Design the output shaft of an air-driven swing unit. It swings 270° and carries one blade that the air pushes. All heights are in mm from the chamber's middle.

- Chamber: 31 high. A fixed rubber seal rubs on the shaft at 10 diameter inside it.
- Rubber rings, at least 1 thick, will be moulded between this 10 mm part and floor and roof.
- Blade: its tongue is 2.8 thick and 24 high with round ends, and reaches in to 1 from the axis.
- Each side: O-ring 8×1.5 between 16.5 and 18.5, then a bearing of 8 bore from 19 to 24, then a snap ring 0.8 thick for an 8 mm shaft. Total end play 0.1.
- Ends: 8 g6, at +47.5 and −35, each with a flat 1 deep on the blade's side, 12 long above and 8 below.

Load: 3.8 N m, 667 N of air sideways, 30 N sideways at +41.5, 25 N axially. 20,000 a year.

A seal rubs on the bare steel for life, so I want a hard surface that doesn't rust: 420 stainless, hardened and tempered, turned, with hub and seats ground.

The hub is 10 mm across and 28.6 mm high, which leaves 1.2 mm at each end for the moulded rings. Outside it the shaft is ground to 7.99 mm, so that it slides into bearings and couplings. A short relief at each shoulder gives the grinding wheel room to run out.

The slot is 2.77 mm wide and 4 mm deep, with a 0.03 mm press on the tongue and a chamfered mouth to start it. Even counting only the 6 mm circle under the slot, 3.8 N m gives 90 MPa of shear. The 667 N of air, taken midway between bearing centres 43 mm apart, bends it with 7.2 N m, which gives 340 MPa. Together they come to about 370 MPa (von Mises), well within hardened 420.

Snap ring grooves, 7.6 mm across and 0.9 mm wide, put each ring 0.05 mm off its bearing. Both ends have a centre hole for grinding.

The model, in CadQuery:

```python
"""Vane shaft. The middle of the chamber is z = 0; slot and flats point to +y."""

from math import radians, tan
import cadquery as cq

lower_h = 22
upper_h = 18
half_depth = 15.5
land_t = 1  # between chamber and gland
gland_h = 2
backup_t = 0.5
bearing_w = 5
snap_ring_t = 0.8
snap_groove_d = 7.6  # the groove of DIN 471
snap_groove_w = 0.9
end_play = 0.1  # in all; the rubber centres the shaft in it
shaft_d = 8  # for hubs and couplings with an 8 H7 bore
shaft_play = 0.01  # g6: it slides into the bearings
long_end = 22
short_end = 13
end_chamfer = 0.5
centre_hole_d = 2.4
centre_angle = 60
flat_depth = 1
long_flat_l = 12
short_flat_l = 8
hub_d = 10  # bare and ground: the stopper seal runs on it
hub_h = 28.6
relief_d = 7.8
relief_w = 0.5
relief_ramp = 0.4
slot_depth = 4
slot_lead = 0.5
tongue_t = 2.8
tongue_h = 24
tongue_grip = 0.03
plate_t = 7.5
gland_z = half_depth + land_t  # these from the seam, which is the middle of the chamber
backup_z = gland_z + gland_h
bearing_z = backup_z + backup_t
snap_ring_z = bearing_z + bearing_w + end_play / 2
seam_z = short_end + lower_h
shaft_top = upper_h + plate_t + long_end
shaft_bottom = -seam_z
ground_d = shaft_d - shaft_play
slot_w = tongue_t - tongue_grip
slot_l = tongue_h - tongue_grip
slot_floor = hub_d / 2 - slot_depth


def shaft_end_points(end):
    """One end of the shaft from the hub outward: shoulder, relief, seat for O-ring and bearing, snap ring's groove and centre hole."""
    shoulder, groove = hub_h / 2, snap_ring_z + snap_ring_t
    return [(hub_d / 2, shoulder), (relief_d / 2, shoulder), (relief_d / 2, shoulder + relief_w), (ground_d / 2, shoulder + relief_w + relief_ramp),
            (ground_d / 2, groove - snap_groove_w), (snap_groove_d / 2, groove - snap_groove_w), (snap_groove_d / 2, groove), (ground_d / 2, groove),
            (ground_d / 2, end - end_chamfer), (ground_d / 2 - end_chamfer, end), (centre_hole_d / 2, end), (0, end - centre_hole_d / 2 / tan(radians(centre_angle / 2)))]


lower = [(r, -z) for r, z in reversed(shaft_end_points(-shaft_bottom))]
shaft = (
    cq.Workplane("XZ")
    .polyline(lower + shaft_end_points(shaft_top))
    .close()
    .revolve(360, (0, 0, 0), (0, 1, 0))
)

# slot for the blade
slot = cq.Workplane("ZX").workplane(offset=slot_floor).slot2D(slot_l, slot_w).extrude(slot_depth)
lead = (
    cq.Workplane("ZX")
    .workplane(offset=hub_d / 2 - slot_lead)
    .slot2D(slot_l, slot_w)
    .extrude(2 * slot_lead, taper=-45)
)

long_flat = (
    cq.Workplane("XY", origin=(0, shaft_d / 2, shaft_top - long_flat_l))
    .box(shaft_d, 2 * flat_depth, long_flat_l, centered=(True, True, False))
)
short_flat = (
    cq.Workplane("XY", origin=(0, shaft_d / 2, shaft_bottom))
    .box(shaft_d, 2 * flat_depth, short_flat_l, centered=(True, True, False))
)

result = shaft.cut(slot).cut(lead).cut(long_flat).cut(short_flat)
```
